- Needed: 160,000 a year, four in each battery-powered figure.
- Ends a row of four D cells (LR20) and carries 3 A to a soldered 22 AWG wire above the battery bay.
- Datum: the cell's axis where it meets the bay's end wall; up is toward the roof.
- Roof at 18.4 up and 2 thick, with a slit 4.2 wide and 0.7 deep right in front of the wall. The wire is soldered above it.
- Two plastic claws, 8 to 12 to each side of the axis, reach from the roof down to -6. Their faces stand 2.2 to 2.5 in front of the wall. The slot behind them is 20.1 wide and 0.95 deep at the roof, and widens downward.
- The plus pole stands at least 1.5 proud of the cell and must touch. A cell put in backward must not.
- At one end of each row, a coil spring of 14 outside and 1 wire is soldered on. It presses with about 20 N.

At 160,000 a year this is a job for a progressive die: 0.5 mm DC01 strip, pierced, dimpled and blanked, then nickel plated so that it solders and doesn't rust.

The wall backs the plate, so it needn't spring. It is 20 mm wide to fill the slot and runs from the roof to 8 below the axis, just past the claws. A tag 4 wide and 8 long passes the slit and stands 6 mm above the roof, so its 1.6 mm eye, 23.9 up, is free for the wire.

The dimple sorts the poles. It is 1 mm high and 6 across at its tip, which puts the tip 1.5 in front of the wall. A cell that rests on the claws at 2.5 brings a 1.5 mm pole to 1.0, so it touches with 0.5 to spare. A flat minus face stops at 2.2 or more and stays at least 0.7 away. The dimple's 8 mm root also fits inside the spring's 12 mm bore.

The model, in build123d:

```python
"""Cell contact, drawn lying on its back: y points to the roof, z from the end wall to the cells."""

import math
from functools import cache
from build123d import *

TORSO_WALL = 3.2
PLINTH_BOTTOM = 4
FLOOR_TOP = PLINTH_BOTTOM + TORSO_WALL
CELL_D = 34.2
CELL_Z = FLOOR_TOP + CELL_D / 2
CONTACT_THICK = 0.5
CONTACT_WIDE = 20
CONTACT_TAG = 8
DIMPLE_D = 6
DIMPLE_HIGH = 1
BAY_TOP = FLOOR_TOP + 35.5
CONTACT_EYE, CONTACT_EYE_D = (0, BAY_TOP - CELL_Z + CONTACT_TAG - 2.5), 1.6


def level(z):
    """Sketch plane with x, y as drawn; it faces up."""
    return Plane.XY.offset(z)


def mirrored(points, side=-1):
    return [(side * p[0], *p[1:]) for p in points]


def outline(corners, radius=0, grow=0):
    """A polygon with rounded corners; a corner's third number is its own radius."""
    area = sum(a[0] * b[1] - a[1] * b[0] for a, b in zip(corners, [*corners[1:], corners[0]]))
    corners = list(corners)[:: 1 if area > 0 else -1]
    with BuildSketch() as sketch:
        Polygon(*[p[:2] for p in corners], align=None)
        for p in corners:
            if size := p[2] if len(p) > 2 else radius:
                fillet(sketch.vertices().sort_by_distance((*p[:2], 0))[0], size)
        if grow:
            offset(amount=grow)
    return sketch.sketch


def prism(sketch, plane, start, end, taper=0):
    """The sketch drawn from plane(start) to plane(end), narrowing by the taper."""
    amount = (plane(end).origin - plane(start).origin).dot(plane(0).z_dir)
    with BuildPart() as solid:
        extrude(sketch, abs(amount))
        if taper:
            draft([face for face in solid.faces() if abs(face.normal_at().Z) < 0.5], Plane.XY, taper)
        if amount < 0:
            mirror(about=Plane.XY, mode=Mode.REPLACE)
    return solid.part.moved(plane(start).location)


def pad(sketch, plane, start, end, taper=0):
    add(prism(sketch, plane, start, end, taper))


def pegs(spots, diameter, plane, start, end, taper=0):
    """Round pins from plane(start) to plane(end); a negative taper widens them."""
    way = plane(end).origin - plane(start).origin
    tip = diameter / 2 - way.length * math.tan(math.radians(taper))
    roots = [Plane(plane(start).from_local_coords(tuple(spot)), z_dir=way) for spot in spots]
    return [Solid.make_cone(diameter / 2, tip, way.length, root) if taper else Solid.make_cylinder(tip, way.length, root) for root in roots]


def bosses(spots, diameter, plane, start, end, taper=0):
    add(pegs(spots, diameter, plane, start, end, taper))


def holes(spots, diameter, plane, start, end, taper=0):
    add(pegs(spots, diameter, plane, start, end, taper), mode=Mode.SUBTRACT)


def contact_outline():
    """From 8 below the cell's axis up to the tip of the solder tag."""
    shoulder = BAY_TOP - CELL_Z
    half = ((CONTACT_WIDE / 2, -8, 2), (CONTACT_WIDE / 2, shoulder, 1), (2, shoulder, 0), (2, shoulder + CONTACT_TAG, 1))
    return [*half, *mirrored(half[::-1])]


@cache
def make_contact():
    """A stiff plate for both ends of a row; the coil soldered on at one end does the pressing."""
    root = DIMPLE_D + 2 * DIMPLE_HIGH
    with BuildPart() as contact:
        pad(outline(contact_outline()), level, 0, CONTACT_THICK)
        bosses([(0, 0)], root, level, CONTACT_THICK, CONTACT_THICK + DIMPLE_HIGH, 45)
        holes([(0, 0)], root, level, 0, DIMPLE_HIGH, 45)
        holes([CONTACT_EYE], CONTACT_EYE_D, level, 0, CONTACT_THICK)
    return contact.part


result = make_contact()
```
